Behind the air louvres of an outdoor cabinet we need a guard that keeps a 2.5 mm probe out and lets the air through.

The louvres are in two columns, centred 97.5 mm either side of the middle. Each column has six louvres, 65 mm long and 14 mm wide, at 25 mm steps: 139 mm from top to bottom. Their free area is 3,300 mm², and the guard shouldn't be what limits the flow.

It mounts on the flat inside of the wall, on four M6 weld studs at 143 mm either side and 62 mm above and below the middle. The studs are 10 mm long and have a 7.5 mm flange, 0.8 mm high, at the root. A rack rail crosses 13 mm off the wall, and the guard must slip on and off behind it. Damp air; 4,000 a year.

Only 3 mm remain between the stud ends and the rack rail, so the guard has to be flat and thin to go on and off. A framed mesh would be hard to fit through there. I use one perforated sheet of 0.9 mm galvanised steel, 320 by 160 mm.

The openings are slots, 20 by 2 mm, narrower than the probe. There are 168 of them in two fields behind the louvre columns, with 3 mm webs both ways. Only the nine slots over each louvre pass air, because the sheet lies against the wall. At 39 mm² each they give about 4,200 mm² in all, more than the louvres' 3,300 mm².

The stud holes are 8.5 mm, so they pass over the studs' root flanges and the sheet lies flat on the wall. At least 8 mm of plain sheet remains between these holes and the slots.

A turret punch makes it with a slot tool and a round one, and no bending follows.

The model, in CadQuery:

```python
"""Screen."""

import cadquery as cq

LOUVRE_COLUMNS = 195
SLOT_L, SLOT_W = 20, 2  # keeps out a 2.5 mm probe (IP3X)
SCREEN_L, SCREEN_H, SCREEN_T = 320, 160, 0.91
SCREEN_GRID, SCREEN_STUDS = (23, 5, 3, 28), (286, 124, 2, 2)
STUD_CLEAR = 8.5

result = (
    cq.Workplane("XY")
    .rect(SCREEN_L, SCREEN_H)
    .center(-LOUVRE_COLUMNS / 2, 0)
    .rarray(*SCREEN_GRID)
    .slot2D(SLOT_L, SLOT_W)
    .center(LOUVRE_COLUMNS, 0)
    .rarray(*SCREEN_GRID)
    .slot2D(SLOT_L, SLOT_W)
    .center(-LOUVRE_COLUMNS / 2, 0)
    .rarray(*SCREEN_STUDS)
    .circle(STUD_CLEAR / 2)
    .extrude(SCREEN_T)
)
```
